Our pump's motor needs a housing on its side for the 100 V parts. Measure back from the front of the motor's shell.

The shell is 89.4 mm across its ribs, may reach 80 °C and has a flat pad 47 mm from the axis. At mid-height the pad has M4 threads at 28 and 58 mm, an earth screw on bare metal at 38.5 and, at 17, a sharp-edged slot for the leads, 8 x 15 upright, whose wall ends 39.7 mm from the axis.

Under an outer lid go a capacitor, 38 x 31 x 21 mm, and a fuse holder, 9 x 30. A switch for a 15 mm hole faces up. The cord's bush faces back and takes an 11.1 mm hole, 10 across flats, in a 2 mm wall.

Stay between 8 and 92 mm, within 90 of the axis. 4,000 a year.

Live parts next to a warm motor call for an insulating, flame-retardant plastic, so the box is moulded in PC-ABS V0. Side cores form the holes for switch and cord.

The capacitor sets the depth. On a floor 49 mm from the axis it reaches 70, and the lid's seat follows at 71, so the box ends at 73. It is 62 mm long and 80 high with 2 mm walls, as the bush asks. The back is flat on the pad and below it, and slopes inward above it, about 1 mm clear of the ribs.

A spout on the back lines the lead slot and ends 0.9 mm beyond the shell's wall at mid-height, and 0.2 mm at the slot's top and bottom, where the bore curves in, so no wire touches a metal edge. A window of 19 x 10 mm lets the earth screw sit directly on the motor.

Bosses carry lid, capacitor and fuse holder. A rib under the holder takes the push on its terminals, and two pegs stop it turning.

CAD program (build123d, mm):

```python
"""Switch box. X runs back along the motor from 42.5 mm behind the front of its shell, Y outward from its axis, Z up."""

from math import radians, tan
from build123d import *

DOWN = (Align.CENTER, Align.CENTER, Align.MAX)
CUT = Mode.SUBTRACT
DRAFT = 1


def pair(x, y):
    return [(-x, y), (x, y)]


TIE_HOLE = 4.5
PAD = 47
BOX_L = 62
BOX_H = 80
BOX_NEAR = 31
BOX_FAR = 73
BOX_WALL = 2
SWITCH_Y = 61.5
SWITCH_HOLE = 15
BOX_BOLTS, EARTH_X = (-14.5, 15.5), -4
LEAD_X = -25.5
LEAD_SPAN = 7
LINER_D, LINER_BORE, LINER_END, LINER_ROUND = 7.7, 5.7, 38.8, 0.5  # the box lines the shell's lead slot to beyond the shell's bore
LID_BOSSES = [(-23.5, -9.8), (24, 0)]
CAPACITOR_EAR = (-21, -21)
EAR_LIFT = 7
CORD_Y, CORD_Z, CORD_HOLE, CORD_FLATS = 60, 16, 11.1, 10
FUSE_BOSS = (-20, 21)
FUSE_LIFT = 2
HOLDER = (9, 30, 3)
HOLDER_RIB, HOLDER_PEGS = 1.2, pair(5.7, 11)  # the rib bears the push on its tabs, the pegs keep it from turning


def turned(profile):
    """A solid of revolution about Z through (r, z) points."""
    with BuildPart() as body:
        with BuildSketch(Plane.XZ):
            Polygon(*profile, align=None)
        revolve(axis=Axis.Z)
    return body.part


def peg(d, height, taper=DRAFT):
    """A drafted post or core pin, standing on z = 0; it hangs if the height is negative."""
    return turned([(0, 0), (d / 2, 0), (d / 2 - abs(height) * tan(radians(taper)), height), (0, height)])


def top_of(x, y, z):
    """A place on a face that looks outward, along +Y."""
    return Location((x, y, z), (-90, 0, 0))


def under(x, y, z):
    return Location((x, y, z), (90, 0, 0))


def box_body(wall):
    """The box, less a wall all round; its back leans on the motor."""
    with BuildPart() as body:
        with BuildSketch(Plane.XZ.offset(-BOX_FAR)):
            RectangleRounded(BOX_L - 2 * wall, BOX_H - 2 * wall, 2.6 - wall)
        extrude(amount=BOX_FAR - BOX_NEAR, taper=DRAFT)
        with BuildSketch(Plane.YZ):
            Polygon((PAD, -50), (90, -50), (90, 50), (BOX_NEAR - 3, 50), (BOX_NEAR + 3, 31), (PAD, 12), align=None)
            if wall:
                offset(amount=-wall, kind=Kind.INTERSECTION)
        extrude(amount=BOX_L, both=True, mode=Mode.INTERSECT)
    return body.part


SWITCH = Location((0, SWITCH_Y, BOX_H / 2 - (BOX_FAR - SWITCH_Y) * tan(radians(DRAFT))), (DRAFT, 0, 0))
CORD_ENTRY = Location((BOX_L / 2 - (BOX_FAR - CORD_Y) * tan(radians(DRAFT)), CORD_Y, CORD_Z), (0, 0, -DRAFT)) * Rot(Y=90)
LID_SEAT, BOX_FLOOR = BOX_FAR - BOX_WALL, PAD + BOX_WALL
FUSE_SEAT = top_of(FUSE_BOSS[0], BOX_FLOOR + FUSE_LIFT, FUSE_BOSS[1])


def box_windows():
    """What the side cores form: the holes for the switch and for the cord bush."""
    with BuildPart() as cord:
        Cylinder(CORD_HOLE / 2, BOX_WALL, align=DOWN)
        Box(CORD_HOLE, CORD_FLATS, 10, mode=Mode.INTERSECT)
    return [SWITCH * peg(SWITCH_HOLE, -BOX_WALL, 0), CORD_ENTRY * cord.part]


def lead_slot(width, start, end):
    """The way of the motor leads, toward the shaft; their receptacles pass it one by one."""
    with BuildPart() as slot:
        with BuildSketch(under(LEAD_X, start, 0)):
            SlotCenterToCenter(LEAD_SPAN, width, rotation=90)
        extrude(amount=start - end, taper=DRAFT)
    return slot.part


with BuildPart() as fuse_boss:  # stands on the sloping back
    with Locations(FUSE_SEAT):
        add(peg(6, BOX_NEAR - BOX_FLOOR, -DRAFT))
    with BuildSketch(FUSE_SEAT):
        with Locations((0, HOLDER[1] / 2)):
            Rectangle(HOLDER_RIB, BOX_H / 2, align=(Align.CENTER, Align.MAX))
    extrude(amount=BOX_NEAR - BOX_FLOOR, taper=-0.5)
    with Locations(FUSE_SEAT):
        add(peg(2.4, -7.5, 0.5), mode=CUT)
        with Locations(*[(x, y, HOLDER[2]) for x, y in HOLDER_PEGS]):
            add(peg(2, BOX_NEAR - BOX_FLOOR, -DRAFT))
    add(box_body(BOX_WALL / 2), mode=Mode.INTERSECT)
with BuildPart() as box:
    add(box_body(0))
    add(box_body(BOX_WALL), mode=CUT)
    with BuildSketch(Plane.XZ.offset(-BOX_FAR)):
        RectangleRounded(BOX_L - 2.4, BOX_H - 2.4, 1.4)
    extrude(amount=BOX_WALL, taper=DRAFT, mode=CUT)
    for (x, z), height in ((LID_BOSSES[0], LID_SEAT - BOX_FLOOR), (LID_BOSSES[1], LID_SEAT - BOX_FLOOR), (CAPACITOR_EAR, EAR_LIFT)):
        with Locations(top_of(x, BOX_FLOOR, z)):
            add(peg(6.2, height))
        with Locations(top_of(x, BOX_FLOOR + height, z)):
            add(peg(2.4, -min(height + 0.5, 9), 0.5), mode=CUT)
    add(fuse_boss.part)
    add(lead_slot(LINER_D, PAD, LINER_END))  # lines the shell's slot
    bore = add(lead_slot(LINER_BORE, BOX_FLOOR, LINER_END), mode=CUT)
    fillet([edge for edge in box.edges().filter_by(Plane.XZ) if bore.distance_to(edge @ 0.5) < 0.01], LINER_ROUND)
    with BuildSketch(Plane.XZ.offset(-BOX_FLOOR)):
        with Locations(*[(x, 0) for x in BOX_BOLTS]):
            Circle(TIE_HOLE / 2)
        with Locations((EARTH_X + 4.5, 0)):
            RectangleRounded(19, 10, 2)
    extrude(amount=BOX_WALL, mode=CUT)
    add(box_windows(), mode=CUT)

result = box.part
```
